- Carries a worm gearbox on the face of a machine, round the driven shaft. Datum: the gearbox's side face.
- Gearbox: pilot 75 across and 3 high, eight M8 threads 15 deep on a 90 circle, first at 22.5 degrees. Screws can be driven only from the machine's side.
- The gearbox's turning output, 40 across, reaches 7 past the datum.
- Machine face at 63: spigot 115, four M10 on a 150 circle at 45 degrees, rim 180. Heads or nuts go on the gearbox side.
- Torque to hold: 190 Nm. A side pull of 4.8 kN acts 138 behind the datum, which makes 660 Nm of bending there.
- Dusty halls, dry.
- Quantity: 20,000 a year.

The two bolted faces lie 63 mm apart, and the screws to the gearbox must be reached from the machine's side. That makes a bell, open toward the machine, with an 8 mm floor for the M8 heads. A 20 mm screw then has 12 mm in its thread. The worst screw sees 4 x 660 / (8 x 0.09) = 3.7 kN.

The bell's wall is about 5 mm and starts at 53 mm radius, 1.5 mm outside the screw heads. As a tube of 106 / 116 mm it bends at about 20 MPa near its mouth, where the moment has grown to some 910 Nm. Eight ribs inside stand between the screws and tie floor to wall.

It is die cast in A380. Wall and ribs are drafted so that one plain core draws out of the mouth. Behind the machine face a 4.5 mm plate with a 12 mm rim, ribs and 8.5 mm bolt bosses avoids a thick disc. Faces, rim, recess, pilot bore and holes are machined.

The model, in build123d:

```python
"""Output flange. Z runs from the gearbox to the machine; the datum, the gearbox's side face, lies at z = 53, and the machine face at z = 116."""

import math
from build123d import *

STOCK, DRAFT, CORE_DRAFT, BLEND = 0.5, 1.5, 2.5, 1
FACE_Y = 53
PILOT_D = 75
FACE_CIRCLE = 90
FACE_HOLES = [(FACE_CIRCLE / 2 * math.cos(a), FACE_CIRCLE / 2 * math.sin(a)) for a in (math.radians(22.5 + 45 * k) for k in range(8))]
WALL = 4.5
RIB = 3.5
LUG = 8.5
BOLT_SEAT_R = 11  # room for an M10 nut and washer behind the flange
BELL_Y, BELL_D, BELL_T, BELL_RECESS, BELL_RECESS_DEPTH, BELL_CIRCLE, BELL_HOLE = 116, 180, 12, 115, 6, 150, 11
BELL_FLOOR_Y, BELL_IN_R, BELL_OUT_R, BELL_RIB, BELL_RIB_R, M8_CLEAR = 61, 53, 58, 4.5, 42, 9


def lean(height, angle=DRAFT):
    return abs(height) * math.tan(math.radians(angle))


def revolved(*corners):
    """A body round Z from corners (r, z) or (r, z, fillet)."""
    with BuildPart() as body:
        with BuildSketch(Plane.XZ) as section:
            Polygon(*[c[:2] for c in corners], align=None)
            for r, z, radius in (c for c in corners if len(c) == 3):
                fillet(section.vertices().sort_by_distance((r, z, 0))[0], radius)
        revolve(axis=Axis.Z)
    return body.part


def pin(r, root, tip, angle=CORE_DRAFT):
    """A boss or a core pin along Z that narrows from its root to its tip."""
    return revolved((0, root), (r, root), (r - lean(tip - root, angle), tip), (0, tip))


def drafted(outline, root, tip, angle=CORE_DRAFT, rounded=0):
    """A sketch drawn out along Z, narrowing from its root to its tip."""
    with BuildPart() as body:
        extrude(outline, amount=abs(tip - root), taper=angle)
        if rounded:
            fillet(body.edges().group_by(Axis.Z)[-1], rounded)
        if tip < root:
            mirror(about=Plane.XY, mode=Mode.REPLACE)
    return Pos(0, 0, root) * body.part


def bore(d, start, end):
    return revolved((0, start), (d / 2, start), (d / 2, end), (0, end))


def floor_edges(part, z):
    """The edges round the flat faces at a height."""
    return [edge for face in part.faces().filter_by(Plane.XY).filter_by_position(Axis.Z, z - 0.01, z + 0.01) for edge in face.edges()]


def flange_holes(circle):
    return [(circle / 2 * math.cos(a), circle / 2 * math.sin(a)) for a in (math.radians(45 + 90 * k) for k in range(4))]


def flange_back(d, face, thick, inner, circle, hole):
    """Rim, ribs and bolt bosses behind a flange's face, which lies at z = face with its stock."""
    r, front, back = d / 2 + 0.8, face + STOCK, face - thick
    with BuildSketch() as ribs:
        with PolarLocations((inner + r - 2) / 2, 4):
            Rectangle(r - 2 - inner, RIB + 1)
        with PolarLocations(inner, 4, 45):
            Rectangle(circle / 2 - BOLT_SEAT_R - inner, RIB + 1, align=(Align.MIN, Align.CENTER))
    with BuildSketch() as lugs:
        with PolarLocations(circle / 2 - BOLT_SEAT_R - 6, 4, 45):
            RectangleRounded(r - circle / 2 + BOLT_SEAT_R + 4.5, hole + 2 * WALL, 3, align=(Align.MIN, Align.CENTER))
    with BuildPart() as part:
        add(revolved((inner, front), (r, front), (r - lean(thick, 2), back), (r - 5, back), (r - 5.4, face - WALL), (inner, face - WALL)))
        add(drafted(ribs.sketch, face - 1, back))
        add(drafted(lugs.sketch, face - 1, face - LUG))
        with Locations(*flange_holes(circle)):
            add(pin(hole / 2 - 0.3, front, face - LUG), mode=Mode.SUBTRACT)
    return part.part


def flange_cut(d, face, recess, depth):
    """The turning of a flange's rim, face and centring recess."""
    return revolved((0, face - depth), (recess / 2, face - depth), (recess / 2, face - 0.5), (recess / 2 + 0.5, face), (d / 2 - 0.5, face),
                    (d / 2, face - 0.5), (d / 2, face - 15), (d / 2 + 5, face - 15), (d / 2 + 5, face + 1), (0, face + 1))


def output_flange_casting():
    """The casting, with its stock for machining."""
    front, back, floor, recess = BELL_Y + STOCK, FACE_Y - STOCK, BELL_Y - BELL_RECESS_DEPTH + STOCK, BELL_RECESS / 2 - STOCK
    mouth, under = BELL_IN_R + lean(floor - BELL_FLOOR_Y), BELL_Y - BELL_T
    with BuildPart() as casting:
        add(flange_back(BELL_D, BELL_Y, BELL_T, BELL_OUT_R - 1, BELL_CIRCLE, BELL_HOLE))
        add(revolved((0, front), (recess + 6, front), (recess + 5.5, under + 1, 1.5), (BELL_OUT_R + lean(under - back), under + 1, 1), (BELL_OUT_R, back, 2), (0, back)))
        add(revolved((0, front), (recess, front), (recess - 0.4, floor, 0.6), (mouth, floor),  # no lip inside the mouth
                     (BELL_IN_R, BELL_FLOOR_Y), (PILOT_D / 2 - 0.3, BELL_FLOOR_Y), (PILOT_D / 2 - 0.8, back), (0, back)), mode=Mode.SUBTRACT)
        with BuildPart(mode=Mode.PRIVATE) as rib:
            with BuildSketch(Plane.XY.offset(BELL_FLOOR_Y)):
                with Locations((BELL_RIB_R, 0)):
                    Rectangle(BELL_OUT_R - 1 - BELL_RIB_R, BELL_RIB + 1, align=(Align.MIN, Align.CENTER))
            extrude(amount=floor - 1 - BELL_FLOOR_Y, taper=DRAFT)
            split(bisect_by=Plane((BELL_RIB_R, 0, BELL_FLOOR_Y), z_dir=(floor - 2 - BELL_FLOOR_Y, 0, BELL_RIB_R - mouth)))
        with PolarLocations(0, 8):
            add(rib.part)
        fillet(floor_edges(casting, BELL_Y - WALL) + floor_edges(casting, BELL_FLOOR_Y), BLEND)
    return casting.part


casting = output_flange_casting()
with BuildPart() as flange:
    add(casting)
    add(flange_cut(BELL_D, BELL_Y, BELL_RECESS, BELL_RECESS_DEPTH), mode=Mode.SUBTRACT)
    add(bore(BELL_D, FACE_Y, FACE_Y - 1), mode=Mode.SUBTRACT)
    add(bore(PILOT_D, FACE_Y, BELL_FLOOR_Y), mode=Mode.SUBTRACT)
    with Locations(*flange_holes(BELL_CIRCLE)):
        add(bore(BELL_HOLE, BELL_Y, BELL_Y - BELL_T), mode=Mode.SUBTRACT)
    with Locations(*FACE_HOLES):  # a screw in each
        add(bore(M8_CLEAR, FACE_Y, BELL_FLOOR_Y), mode=Mode.SUBTRACT)

result = flange.part
```
